The downstream end of a motor pod in a mist cannon's air duct needs a closure that holds a disc motor and sheds about 40 W from that motor and a speed controller into air at some 20 m/s. Measured along the pod's axis from its open end, the pod is 66 mm outside and 60 mm inside, with three 3.4 mm radial holes 6 mm inside the end, at 80°, 180° and 280°; the motor is 28 mm in diameter and 52 mm long, with its front face 83 mm beyond the end, a 10 mm centring boss and two M3 threads 9.5 mm either side of the axis. The controller hangs from two M3 screws at (-10, ±24), 24 mm inside the end, and a 4 mm liquid pipe passes 18.5 mm off the axis at 0°. Everything is wet with crop spray; each robot has two cannons, which makes 80 a year.

Heat decides the material: a plastic nose would insulate the motor. Aluminium 6061 is turned and bored from a slug, drilled, tapped and anodised against the spray. The cone's surface is π × (33 + 25) × 84 mm = 0.015 m². At an assumed 80 W/m²K, 40 W warms it by about 33 K.

The outside tapers from 66 to 50 mm to close the air's path gently. The 45 mm bore leaves a wall of 3.3 mm at the small end. The motor sits in a shallow well, centred by its boss in a 10.2 mm hole and screwed through 3 mm of metal. Beside the well the end is 8 mm thick, which gives the pipe a long seat for glue.

A 59.7 mm spigot enters the pod by 24 mm and carries a 2 mm O-ring, squeezed to 1.5 mm. On its way in the ring, which stands 0.5 mm proud of the pod's bore, crosses the pod's three screw holes, and sharp inner edges there can cut it. The pod's designer is asked to round them to a radius of 0.6 mm, and the ring goes in greased. The three radial threads run through to the inside, so their screws need thread lock to seal them. The motor's seat is sealed as well: between bare faces, spray would creep through the 0.1 mm gap round the boss and past the two motor screws into the pod. Before the motor is screwed down, its front face gets a thin, unbroken film of heat-conducting, neutral-curing silicone sealant round the boss and both threads, kept off the shaft. A new motor needs a new film.

CAD program (build123d, mm):

```python
"""Pod nose. Plugs the pod with an O-ring and holds the feed pipe; it carries the heat of the atomiser's motor and of the speed controller to the air stream. z runs downstream on the pod's axis, and the pod's open end is z = 124."""

import math
from build123d import *

CARRIER_RING_GROOVE = 2.65
POD_R = 33
POD_WALL = 3
POD_END_Z = 124
NOSE_Z, NOSE_R, NOSE_BORE, NOSE_WALL, NOSE_SCREW_Z, NOSE_SCREW_ANGLES = 210, 25, 45, 8, 118, (80, 180, 280)
SPIGOT_Z, NOSE_RING, NOSE_RING_Z = 100, (57, 2), 110.5
ESC_X = -10
ESC_SCREW_Y = 24
ATOMISER_D = 28
ATOMISER_SCREW_Y = 9.5
PIPE_D = 4
PIPE_X = 18.5
CLEAR = {3: 3.4, 4: 4.5, 5: 5.5, 6: 6.6, 8: 9, 10: 11, 12: 13.5}  # ISO 273 clearance holes
PITCH = {3: 0.5, 4: 0.7, 5: 0.8, 6: 1, 8: 1.25, 10: 1.5, 12: 1.75}
CORE = {3: 2.5, 4: 3.3, 5: 4.2, 6: 5, 8: 6.8, 10: 8.5, 12: 10.2}  # tap drills
FAR = 2000
SIDE = Plane.YZ  # sketch in y and z, extrude to the right


def outline(points, plane=Plane.XY):
    """A closed outline; a third number rounds that corner."""
    turning = sum(a[0] * b[1] - a[1] * b[0] for a, b in zip(points, [*points[1:], points[0]]))
    with BuildSketch(plane) as sketch:
        Polygon(*[p[:2] for p in (points if turning > 0 else points[::-1])], align=None)
        for u, v, r in (p for p in points if len(p) == 3):
            fillet(sketch.vertices().sort_by_distance((u, v, 0))[0], r)
    return sketch.sketch


def section(points):
    """The half section (radius, z) of a turned piece."""
    return outline(points, Plane.XZ)


def discs(spots, d, plane=Plane.XY):
    with BuildSketch(plane) as sketch:
        with Locations(*spots):
            Circle(d / 2)
    return sketch.sketch


O = [(0, 0)]


def bore(spots, d, start=-FAR, end=FAR, plane=Plane.XY):
    extrude(discs(spots, d, plane.offset(start)), end - start, mode=Mode.SUBTRACT)


def blind_thread(spots, d, start, depth, plane=Plane.XY):
    """A tapped hole, drilled three pitches deeper; a negative depth runs against the plane's normal."""
    bore(spots, d, start, start + depth, plane)
    bore(spots, CORE[d], start, start + depth + math.copysign(3 * PITCH[d], depth), plane)


NOSE_SCREWS = [SIDE.rotated((0, 0, a)).shift_origin((0, 0, NOSE_SCREW_Z)) for a in NOSE_SCREW_ANGLES]
ESC_SCREWS, ATOMISER_SCREWS = [(ESC_X, s * ESC_SCREW_Y) for s in (1, -1)], [(0, s * ATOMISER_SCREW_Y) for s in (1, -1)]

spigot, a, well = POD_R - POD_WALL - 0.15, NOSE_BORE / 2, ATOMISER_D / 2 + 0.5
groove = [(x, NOSE_RING_Z + k * CARRIER_RING_GROOVE) for x, k in ((spigot, 0), (NOSE_RING[0] / 2, 0), (NOSE_RING[0] / 2, 1), (spigot, 1))]
with BuildPart() as nose:
    revolve(section([(5.1, NOSE_Z), (NOSE_R, NOSE_Z, 3), (POD_R, POD_END_Z + 2), (POD_R, POD_END_Z), (spigot, POD_END_Z), *groove[::-1], (spigot, SPIGOT_Z + 0.5), (spigot - 0.5, SPIGOT_Z), (a, SPIGOT_Z), (a, NOSE_Z - NOSE_WALL), (well, NOSE_Z - NOSE_WALL), (well, NOSE_Z - POD_WALL), (5.1, NOSE_Z - POD_WALL)]), Axis.Z)
    for plane in NOSE_SCREWS:
        bore(O, 3, 0, POD_R, plane)
    blind_thread(ESC_SCREWS, 3, SPIGOT_Z, 7)
    bore(ATOMISER_SCREWS, CLEAR[3])  # sealant on the motor's face closes these holes and the gap round its boss
    bore([(PIPE_X, 0)], PIPE_D + 0.2)

result = nose.part
```
